While an arm is in a glove box, the plug of its port must be parked on the chamber's flat side wall, put there and lifted off with one hand. Taken from the centre of its round lower half, the plug is a plate of 103 mm radius and 8 mm thick, with a sponge ring 6 mm thick between radii 93 and 101 mm on its front and a rib of 91.7 mm outer radius that stands 15 mm forward along the bottom; its back faces the wall, with a screw head 1.1 mm proud. Plug and bar weigh about 0.5 kg, the air is warm and humid, and 300 holders are wanted a year.

The plug can simply stand in a cradle, held by its own 5 N of weight, so there is nothing to latch. The holder is a 25 mm acrylic block, 150 mm wide, cemented to the wall.

A 104 mm radius seat carries the rim over 46° to each side, with 1 mm of play. In front of it stands a lip 8 mm thick. Between lip and wall is a 17 mm slot for 14 mm of plate and sponge, which leaves 3 mm for the screw head and for easy entry.

The lip ends at 94 mm radius. It thus keeps the rim from tipping out, yet clears the plug's rib by 1.3 mm when the plug rests on its seat. Its inner edge is bevelled by 4 mm, which leads the plug down towards the wall.

Seat, bevel and lip all open towards the wall face, so a router cuts them in one clamping.

The model, in build123d:

```python
"""Plug holder."""

from build123d import *

BORE_R = 92
PLUG_R = 103
HOLDER_T, HOLDER_LIP, HOLDER_R, HOLDER_LEAD = 25, 8, BORE_R + 2, 4
CUT = Mode.SUBTRACT


def about(middle, size):
    return middle - size / 2, middle + size / 2


def mid(span):
    return sum(span) / 2


def rect(u, v, r=0, mode=Mode.ADD):
    with Locations((mid(u), mid(v))):
        RectangleRounded(u[1] - u[0], v[1] - v[0], r, mode=mode) if r else Rectangle(u[1] - u[0], v[1] - v[0], mode=mode)


def slab(u, v, w, r=0, mode=Mode.ADD):
    with BuildSketch(Plane.XY.offset(w[0]), mode=Mode.PRIVATE) as s:
        rect(u, v, r)
    extrude(s.sketch, w[1] - w[0], mode=mode)


def rounds(d, w, points=((0, 0),), mode=Mode.ADD):
    with Locations(*[(x, y, mid(w)) for x, y in points]):
        Cylinder(d / 2, w[1] - w[0], mode=mode)


def holes(d, points=((0, 0),)):
    with Locations(*points):
        Hole(d / 2)


with BuildPart() as p:
    slab(about(0, 150), (-120, -68), (0, HOLDER_T))
    rounds(2 * (PLUG_R + 1), (HOLDER_LIP, HOLDER_T), mode=CUT)
    holes(2 * HOLDER_R)
    with Locations((0, 0, HOLDER_LIP - HOLDER_LEAD / 2)):
        Cone(HOLDER_R, HOLDER_R + HOLDER_LEAD, HOLDER_LEAD, mode=CUT)

result = p.part
```
